Inside the welded box girder of an 11 m gantry bridge, cross walls keep the box from going out of square.

- Clear inside of the box: 384 mm wide and 696 mm high, between 8 mm side walls and 12 mm top and bottom plates.
- A carriage runs on a track on the top plate, 155 mm off the box's middle. Each of its two wheels presses with 13 kN.
- The carried load also twists the girder, with about 10 kN m.
- One side wall is put on last, after the cross walls are in place.
- Air must pass freely along the whole box to breathers near its ends.
- The bridge is moved by its own drive, so weight counts.
- Quantity: 156 a year.

Each wall is a flat plate, 384 x 696 mm, that fills the box and sets its shape while the girder is welded. It is laser-cut from 6 mm S355. The laser makes outline and opening in one pass, and the square edges serve as stops for the side walls and flanges.

The corners are taken off by 20 mm at 45 degrees. The first side wall is already welded to top and bottom when the plate goes in, and the fillet welds in those two corners, about 7 mm wide, would hold a sharp-cornered plate 7 mm off that wall. The cuts clear the welds by 9 mm. All four corners have them, so that the plate fits either way round. At the top they start 172 mm off the middle, outside the wheels' line at 155 mm.

The plate is welded to the top, the bottom and the first side wall. The last wall closes the box, and there is no access behind it.

The middle of the plate does little to keep the corners square, so it has a window of 200 x 450 mm. That leaves a frame 92 mm wide at the sides and 123 mm at top and bottom, where the wheel load comes in. The window's 80 mm corner radii avoid sharp notches in the frame. It lets air through and takes out 4 kg, leaving 8.6 kg a piece. Over thirteen pieces that saves 52 kg of moving mass.

CAD program (build123d, mm):

```python
"""Diaphragm."""

from build123d import *

Z = Vector(0, 0, 1)


def both(value):
    return (-value, value)


GIRDER_W = 400
GIRDER_H = 720
WEB_T = 8
FLANGE_T = 12
DIAPHRAGM_T = 6
CORNER_CUT = 20  # clears the fillet welds along the first side wall


def face_of(points):
    return Face(Wire.make_polygon([Vector(*p) for p in points]))


def plate(outline, thickness):
    """A plate on the XY plane, from its corner points or from a sketch."""
    extrude(face_of(outline) if isinstance(outline, list) else outline, amount=thickness, dir=Z)


def rectangle(xs, ys):
    return [(xs[0], ys[0]), (xs[1], ys[0]), (xs[1], ys[1]), (xs[0], ys[1])]


def window(w, h, at=(0, 0), radius=8):
    with BuildSketch() as sketch:
        with Locations(at):
            RectangleRounded(w, h, radius)
    return sketch.sketch


def pierce(sketch, depth, on=Plane.XY):
    extrude(on * sketch, amount=depth, dir=on.z_dir, mode=Mode.SUBTRACT)


with BuildPart() as diaphragm:
    plate(rectangle(both(GIRDER_W / 2 - WEB_T), both(GIRDER_H / 2 - FLANGE_T)), DIAPHRAGM_T)
    chamfer(diaphragm.edges().filter_by(Axis.Z), CORNER_CUT)
    pierce(window(200, 450, radius=80), DIAPHRAGM_T)

result = diaphragm.part
```
